We need a seal between a robot's cast base and the steel plate that closes it from below. The plate is 304 mm across and 3 mm thick. It lies in a recess 306 across and 7 deep, whose floor is open in the middle to 270 mm. Twelve M5 button-head screws, equally spaced on a 290 mm circle, hold it; their heads are 2.75 mm high and must stay above the workshop floor. Oil, coolant and dust are about, and the joint must keep IP65. It doesn't move, and is opened only for service. 200 a year.

Plate and screw heads take 3 + 2.75 = 5.75 mm of the 7 mm recess, so the squeezed seal may take 1.25 at most. Nitrile sheet of 1 mm, which stands oil, sets to about 0.8 and leaves the heads 0.45 mm clear of the floor.

The ring is 304 mm outside, flush with the plate, and 271 inside, so that it stops half a millimetre short of the casting's opening. Holes of 5.5 mm clear the screws and leave 6.75 mm of rubber on the inner side and 4.25 on the outer. It is laser-cut, which needs no die at 200 a year.

The model, in build123d:

```python
"""Floor gasket."""

import math
from typing import NamedTuple
from build123d import *

GASKET = 1
CLEAR = {3: 3.4, 4: 4.5, 5: 5.5, 6: 6.6, 8: 9, 10: 11, 12: 13.5}
WAYS = {"+X": (1, 0, 0), "-X": (-1, 0, 0), "+Y": (0, 1, 0), "-Y": (0, -1, 0), "+Z": (0, 0, 1), "-Z": (0, 0, -1)}


class Holes(NamedTuple):
    """Like holes that open toward `way`, a side or a slant across y: "drill", "tap", "ream" or, in a jig and to the floor, "jig ream"; sink is the diameter and depth of a counterbore."""
    way: str
    spots: list
    d: float
    depth: float
    kind: str = "drill"
    sink: tuple = ()
    pitch: float = 0


def facing(way, at=(0, 0, 0)):
    """The plane through `at` that looks along `way`."""
    return Plane(at, x_dir=(1, 0, 0) if "Y" in way or "Z" in way else (0, 1, 0), z_dir=WAYS.get(way, way))


def ring(way, at, pcd, count, start=None):
    """Spots on a pitch circle; without a start they straddle the plane's x."""
    start = 180 / count if start is None else start
    turns = [math.radians(start + 360 * k / count) for k in range(count)]
    return [tuple(facing(way, at).from_local_coords((pcd / 2 * math.cos(t), pcd / 2 * math.sin(t)))) for t in turns]


FLOOR_PLATE = 304
FLOOR_RECESS = 7
FLOOR_TAPS = Holes("-Z", ring("-Z", (0, 0, FLOOR_RECESS), FLOOR_PLATE - 14, 12), 5, 8, "tap")


def rounded(wide, high, corner, at=(0, 0)):
    """A rectangle with round corners, which may grow to a slot or a circle."""
    with BuildSketch() as shape:
        with Locations(at):
            if wide == high == 2 * corner:
                Circle(corner)
            elif high == 2 * corner:
                SlotOverall(wide, high)
            elif corner:
                RectangleRounded(wide, high, corner)
            else:
                Rectangle(wide, high)
    return shape.sketch


def circles(spots, d):
    return [rounded(d, d, d / 2, spot[:2]) for spot in spots]


def flat(shape, thick, *cutouts):
    with BuildPart() as sheet:
        with BuildSketch():
            add(shape)
            add(list(cutouts), mode=Mode.SUBTRACT)
        extrude(amount=thick)
    return sheet.part


result = flat(rounded(FLOOR_PLATE, FLOOR_PLATE, FLOOR_PLATE / 2), GASKET, *circles(FLOOR_TAPS.spots, CLEAR[5]), *circles([(0, 0)], FLOOR_PLATE - 33))
```
